A servo rotor turning at up to 3000 rpm needs a place at each end of its core where metal can be taken away to balance it.

1. Shaft seat: 32.04 mm in diameter, 57 mm long, ending at a 36 mm collar. The 48 mm core sits on it between the two parts.
2. Core: 66 mm across. Magnets lie round it from 66 to 72 mm, and their ends must not be bridged magnetically.
3. Stationary coil supports begin at a diameter of 77.8 mm.
4. Each part must allow at least 40 g mm of correction.
5. It may not slip or creep on the steel shaft from 20 to 110 °C.
6. Two per motor, 20,000 a year.

The metal has to drill easily and must not short the magnets, which rules out steel. A plain ring of aluminium 6061-T6, turned from thick tube, answers both.

Aluminium grows more than the shaft. Over 90 K a 32 mm bore gains about 0.035 mm on the steel. I bore it to 31.97 mm, so the press fit starts at 0.07 mm and keeps half of that at 110 °C.

At 4 mm thick, the two rings and the core take 56 of the seat's 57 mm. Five flat-bottomed holes of 8 mm, 3 deep, at 28 mm radius remove 0.41 g each. Spread over an arc they correct about 50 g mm. They must be cut with a centre-cutting end mill: a common drill has a point 2.4 mm long, which at this depth would run 1.4 mm into the core.

The outside is 68 mm. The ring covers the core's edge and 1 mm of the magnets, and stays almost 5 mm clear of the coil supports. All edges have a 0.4 mm chamfer, which also leads the ring onto the shaft.

CAD program (CadQuery, mm):

```python
"""Balance ring."""

import cadquery as cq

CORE_BORE = 32
BALANCE_T = 4
BALANCE_D = 68
BALANCE_BORE = CORE_BORE - 0.03  # tighter than the core, so that the aluminium still grips at 110 C


result = (
    cq.Workplane("XY")
    .circle(BALANCE_D / 2)
    .circle(BALANCE_BORE / 2)
    .extrude(BALANCE_T)
    .edges("%CIRCLE")
    .chamfer(0.4)
)
```
